- Endless track for one side of a pool cleaner. It carries drive from the rear wheel to the front wheel and grips tile, plaster and vinyl.
- Wheel axles are fixed 292 mm apart, 69.5 mm above the floor; nothing takes up slack.
- Distances outward from the chassis side: wheel teeth from 19 to 53.5 mm, then a flange to 56 mm, of radius 62.9, level with the teeth's tips.
- Each wheel has 40 teeth, tip radius 62.9 and root radius 59.3 at the flange. They taper 0.6 degrees toward the chassis.
- A fixed ring on the chassis, radius 59.5 to 62.3, ends at 17.5 mm.
- Drive torque at the rear wheel: 3.5 N·m rated, 9 N·m peak.
- Runs in grit and pool chemicals at 0.2 m/s. The owner fits a new one by hand.
- 80,000 a year.

With fixed axles, the track itself must supply the tension. I mould it in TPU, endless, so there is no joint to fail, and 10.5 mm shorter than its path. That is 1.1% stretch. On about 160 mm² of band, at a modulus near 24 MPa, each run pulls with about 40 N.

Rated drive is 3.5 N·m / 0.064 m = 55 N. The tight run then carries about 67 N and the slack one still 13 N, while the track is new. TPU held at a fixed stretch relaxes: once the 40 N has lost a third and is below about 27 N, the slack run goes loose at rated drive too. At the 9 N·m peak the slack run goes loose, and only the 20 teeth in mesh hold; that needs a test, with a track that has aged in pool water at its fitted stretch.

The band is 43 mm wide. Its 98 inner teeth are 2.65 mm high and end short of the flange, which keeps the track from walking off; the chassis ring stops them the other way. The inside has the wheels' 0.6 degree taper, so it bears across its width. Outside, 49 lugs stand 3 mm high, one to every second tooth.

CAD program (CadQuery, mm):

```python
"""Track. Endless belt with cross lugs outside and teeth inside. Its inside has the draft of the wheels' teeth, so that it bears across its width."""

import math
import cadquery as cq

FINE_DRAFT = 0.6  # ribs, bores and teeth
HALF_BASE, AXLE_Z = 146, 69.5
TRACK_Z = (18, 61)
TRACK_TOOTH_R, TRACK_IN_R, TRACK_OUT_R = 59.7, 62.5, 66.3
TRACK_HALF = HALF_BASE - 2  # drawn as moulded, 10.5 (1.1%) shorter than its way round the wheels: stretched on, each run pulls with about 40 N
SPROCKET_TEETH, RUN_TEETH = 40, 29  # round a wheel, and along one straight run
WHEEL_WEB_Z = 19
WHEEL_CAP_Z = 54


def slope(degrees):
    return math.tan(math.radians(degrees))


def stack(*levels):
    """A ruled loft through (place, outline) pairs."""
    sections = cq.Workplane("XY")
    for z, points in levels:
        sections = sections.workplane(offset=z - sections.plane.origin.z).polyline(points).close()
    return sections.loft(ruled=True)


def slot_stack(*levels):
    """A ruled loft through slots round both axles, given as (place, radius) pairs."""
    sections = cq.Workplane("XY")
    for z, r in levels:
        sections = sections.workplane(offset=z - sections.plane.origin.z).slot2D(2 * TRACK_HALF + 2 * r, 2 * r)
    return sections.loft(ruled=True)


def round_track(step):
    """The place so many tooth pitches along the track, with x pointing outward from it."""
    half = SPROCKET_TEETH // 2 + RUN_TEETH
    turns, step = divmod(step, half)
    on_wheel = min(step, SPROCKET_TEETH / 2)
    run = (step - on_wheel) * 2 * TRACK_HALF / RUN_TEETH
    return cq.Location((0, 0, 0), (0, 0, 1), 180 * turns) * cq.Location((TRACK_HALF - run, 0, 0), (0, 0, 1), on_wheel * 360 / SPROCKET_TEETH - 90)


inner, outer = TRACK_Z
count = SPROCKET_TEETH + 2 * RUN_TEETH
lug = lambda top, half: [(TRACK_OUT_R - 1, -half - 1.2), (top, -half), (top, half), (TRACK_OUT_R - 1, half + 1.2)]
tooth = lambda less: [(TRACK_IN_R + 1, -2.8 + less), (TRACK_TOOTH_R + less, -1.6 + less), (TRACK_TOOTH_R + less, 1.6 - less), (TRACK_IN_R + 1, 2.8 - less)]

track = slot_stack((inner, TRACK_OUT_R + 0.2), (outer - 6, TRACK_OUT_R - 0.2), (outer, TRACK_OUT_R - 1.4))
track = track.cut(slot_stack(*[(z, TRACK_IN_R + (z - WHEEL_CAP_Z) * slope(FINE_DRAFT)) for z in TRACK_Z]))

one_lug = stack((inner, lug(AXLE_Z - 0.02, 1.5)), (outer - 7, lug(AXLE_Z - 0.42, 1.1)), (outer - 2.5, lug(TRACK_OUT_R - 0.4, 1))).val()
one_tooth = stack((WHEEL_WEB_Z + 1.5, tooth(-0.2)), (WHEEL_CAP_Z - 1, tooth(0.15))).val()
track = track.union(cq.Workplane("XY").newObject([one_lug.moved(round_track(k + 0.5)) for k in range(0, count, 2)]))
track = track.union(cq.Workplane("XY").newObject([one_tooth.moved(round_track(k)) for k in range(count)]))

result = track
```
